A switch box stands above an actuator's deck on this bracket, its underside 38 mm up, with four M6 threads on a 50 mm circle round the shaft's axis, set at 45 degrees to the bracket's sides. Below it a cover 44 mm across turns with the shaft and reaches 29 mm above the deck, and a 12 mm shaft joins the two through the bracket. On each side an upright steel plate faces inward 30.5 mm from the axis, with 5.5 mm holes 20 mm above the deck and 20 mm to either side of the middle; the plant room is hosed down, and 3,000 are needed a year.

The bracket has to span a turning cover and hold a box level, which a bent strip does with no joint. I laser-cut it from 2 mm DC01, bend both legs down and powder-coat it against the water.

The legs stand 61 mm apart outside, to fit between the two plates, and 57 mm inside, which leaves 6.5 mm beside the cover. They end 4 mm above the deck, so the bolts in the side holes fix the height.

The top's underside is 36 mm up. An M6 head with its spring washer hangs 5.6 mm below that and clears the cover by 1.4 mm. The strip is 54 mm wide, which leaves 6 mm of steel outside the box's 6.6 mm holes, and these stay about 6 mm clear of the bends. A 26 mm hole passes the shaft.

The part in FreeCAD (millimetres):

```python
"""Bridge."""

import FreeCAD as App
import Part
from FreeCAD import Vector
from math import cos, radians, sin

F05 = 50
SHEET, BEND_R, STRAP_W = 2, 1.5, 54
BRIDGE_X, BRIDGE_TOP, BRIDGE_END, BRIDGE_HOLE = 30.5, 38, 4, 26
LINK_Y = 20
LINK_ZS = (20, 10.5)


def polar(r, angle):
    return r * cos(radians(angle)), r * sin(radians(angle))


def circle_of(d, n=4):
    """Holes on a circle, straddling the centre lines."""
    return [polar(d / 2, 360 * (k + 0.5) / n) for k in range(n)]


def strap(points):
    """A bent strip across y, from its section in x and z; a third number rounds that corner."""
    corners = [Vector(p[0], -STRAP_W / 2, p[1]) for p in points]
    section = Part.Face(Part.makePolygon(corners + corners[:1]))
    shape = section.extrude(Vector(0, STRAP_W, 0))
    for x, z, r in (p for p in points if len(p) == 3):
        middle = Vector(x, 0, z)
        shape = shape.makeFillet(r, [e for e in shape.Edges if (e.CenterOfMass - middle).Length < 1e-4])
    return shape


x, z = BRIDGE_X, BRIDGE_TOP
bridge = strap([(x, BRIDGE_END), (x, z, BEND_R + SHEET), (-x, z, BEND_R + SHEET), (-x, BRIDGE_END),
                (SHEET - x, BRIDGE_END), (SHEET - x, z - SHEET, BEND_R), (x - SHEET, z - SHEET, BEND_R),
                (x - SHEET, BRIDGE_END)])
bridge = bridge.makeFillet(2, [e for e in bridge.Edges
                               if abs(e.CenterOfMass.z - BRIDGE_END) < 1e-4
                               and abs(abs(e.CenterOfMass.y) - STRAP_W / 2) < 1e-4])

holes = [Part.makeCylinder(BRIDGE_HOLE / 2, SHEET, Vector(0, 0, z - SHEET))]
holes += [Part.makeCylinder(6.6 / 2, SHEET, Vector(hx, hy, z - SHEET)) for hx, hy in circle_of(F05)]
holes += [Part.makeCylinder(5.5 / 2, 2 * x, Vector(-x, y, LINK_ZS[0]), Vector(1, 0, 0))
          for y in (-LINK_Y, LINK_Y)]

result = bridge.cut(holes)
Part.show(result)
```
